The moving contact of each pole of a breaker is lifted by a rocker of two structural-steel plates, 5 mm thick, and this part joins them at the pivot, keeps their inner faces 23.2 mm apart and helps to seat the bearings. Two plain bushes, 18 mm outside, 16 mm inside and 15 mm long, are pressed in flush with the plates' outer faces, so that 10 mm of each lies within this part. The closed contacts load the pivot with 4,320 N, half on each bush; the plates are rounded to a radius of 20 mm about the pivot, shelf and floor lie 30 mm from its axis, and 4,500 rockers are made a year.

The plates alone would hold each bush over 5 mm: 2,160 / (16 × 5) = 27 MPa, and little to keep it straight. A tube between them backs the bush over its whole 15 mm, which brings that down to 9 MPa, and makes one stiff rocker of two loose plates.

The tube is 23.2 mm long and 28 mm outside. That leaves 5 mm of wall round the pressed bushes, and a ledge 6 mm wide on each plate for a weld all round, well inside the rocker's own outline.

I take S355, which welds readily to the plates. The piece is parted from bright bar and drilled undersize. Welding pulls the parts a little, so the 18 mm bore is reamed only afterwards, through both plates and the hub in one pass; otherwise the two bushes would not line up and the pivot would bind. The rocker is zinc-plated.

The part in build123d (millimetres):

```python
"""Rocker hub."""

from functools import cache
from build123d import *

ORIGIN = (0, 0)
BUSH_WALL = 1
LEVER_T = 12
LINK_T = 5
PLAY = 0.2
FORK_PLAY = 0.4
PIVOT_D = 16
LINK_OUT = LEVER_T / 2 + FORK_PLAY + LINK_T


def holes(d, *places):
    """Round holes in the open sketch."""
    with Locations(*places):
        Circle(d / 2, mode=Mode.SUBTRACT)


@cache
def make_ring(outside, bore, length):
    """A plain ring that stands on z = 0."""
    with BuildPart() as ring:
        with BuildSketch():
            Circle(outside / 2)
            holes(bore, ORIGIN)
        extrude(amount=length)
    return ring.part


result = make_ring(28, PIVOT_D + 2 * BUSH_WALL, 2 * (LINK_OUT + PLAY))
```
